- Carries an air-expanding core chuck on the sliding jaw of a roll gripper, lets it turn freely and feeds it air.
- Datum: the hub's face toward the roll.
- Two angular contact bearings, 35 × 62 × 14 mm, lie flush with the datum and with a plane 95 mm behind it. Their inner rings are 45 mm across.
- An M35 × 1.5 locknut, 9 mm thick, follows. Then a rotary union screws in with a G1/4 thread.
- The chuck starts 25 mm ahead of the datum. It is 60 mm across, with an M30 × 1.5 thread 28 mm deep.
- Load: half of a 150 kg roll, centred 134 mm ahead of the datum, and 4.4 kN of thrust toward the hub.
- 200 a year.

Air has to reach a turning chuck, so the spindle is hollow. An 11.8 mm bore runs right through, with a G1/4 port 14 mm deep at the rear for the union.

It is turned from C45 bar. The weakest place is the relief behind the chuck's thread, 27.75 mm across. Half the roll bends it with 736 N × 109 mm = 80 N m, about 40 MPa, and the thrust adds 9 MPa.

The thrust reaches the front bearing through a 44 mm shoulder, which bears on the inner ring and stays clear of the outer one. The shoulder is 5 mm long, so the 60 mm neck ahead of it can't rub on the hub. That neck matches the chuck and gives it a broad face to tighten against. Behind the bearings, the M35 × 1.5 thread takes the locknut that sets them.

The model, in FreeCAD:

```python
"""Idle spindle."""

import FreeCAD as App
import Part
from FreeCAD import Vector

LEAD = 1
G_QUARTER = (13.157, 1.337)
AIRWAY, SMALL_PORT_DEPTH = 11.8, 14  # the core of a G1/4 port
HUB_BEARING = (35, 62, 14)
HUB_SPAN = 95
HUB_NUT = (35, 52, 9)
CHUCK_NECK_D = 60
CHUCK_SHOULDER = (44, 5)
IDLE_NECK_L, IDLE_THREAD = 20, (30, 1.5, 25)


def half(points):
    """The half section (radius, z) of a round piece."""
    corners = [Vector(r, 0, z) for r, z in points]
    return Part.Face(Part.makePolygon(corners + corners[:1]))


def threaded_end(d, pitch, seat_end, end):
    """From a bearing's seat: a relief under the ring's edge, the locknut's thread and its chamfer."""
    way, root = (1 if end > seat_end else -1), d / 2 - 0.75 * pitch
    return [(d / 2, seat_end - 3 * way), (root, seat_end - 3 * way), (root, seat_end + way), (d / 2, seat_end + way), (d / 2, end - 0.75 * pitch * way), (root, end)]


def chuck_shank():
    """From the neck, through both bearings, to the end of the locknut's thread."""
    neck, shoulder, seat = CHUCK_NECK_D / 2, CHUCK_SHOULDER[0] / 2, HUB_BEARING[0] / 2
    return [(neck, -CHUCK_SHOULDER[1] - LEAD), (neck - LEAD, -CHUCK_SHOULDER[1]), (shoulder, -CHUCK_SHOULDER[1]), (shoulder, 0), (seat, 0), *threaded_end(2 * seat, 1.5, HUB_SPAN, SHANK_L)]


SHANK_L = HUB_SPAN + HUB_NUT[2] + 2

d, pitch, length = IDLE_THREAD
face = -CHUCK_SHOULDER[1] - IDLE_NECK_L
profile = half([(0, face - length), *threaded_end(d, pitch, face - 3, face - length)[:0:-1], (CHUCK_NECK_D / 2, face), *chuck_shank(), (0, SHANK_L)])
spindle = profile.revolve(Vector(0, 0, 0), Vector(0, 0, 1), 360)
spindle = spindle.cut(Part.makeCylinder(AIRWAY / 2, SHANK_L - face + length, Vector(0, 0, face - length)))  # air for the chuck
spindle = spindle.cut(Part.makeCylinder(G_QUARTER[0] / 2, SMALL_PORT_DEPTH, Vector(0, 0, SHANK_L - SMALL_PORT_DEPTH)))

result = spindle
Part.show(result)
```
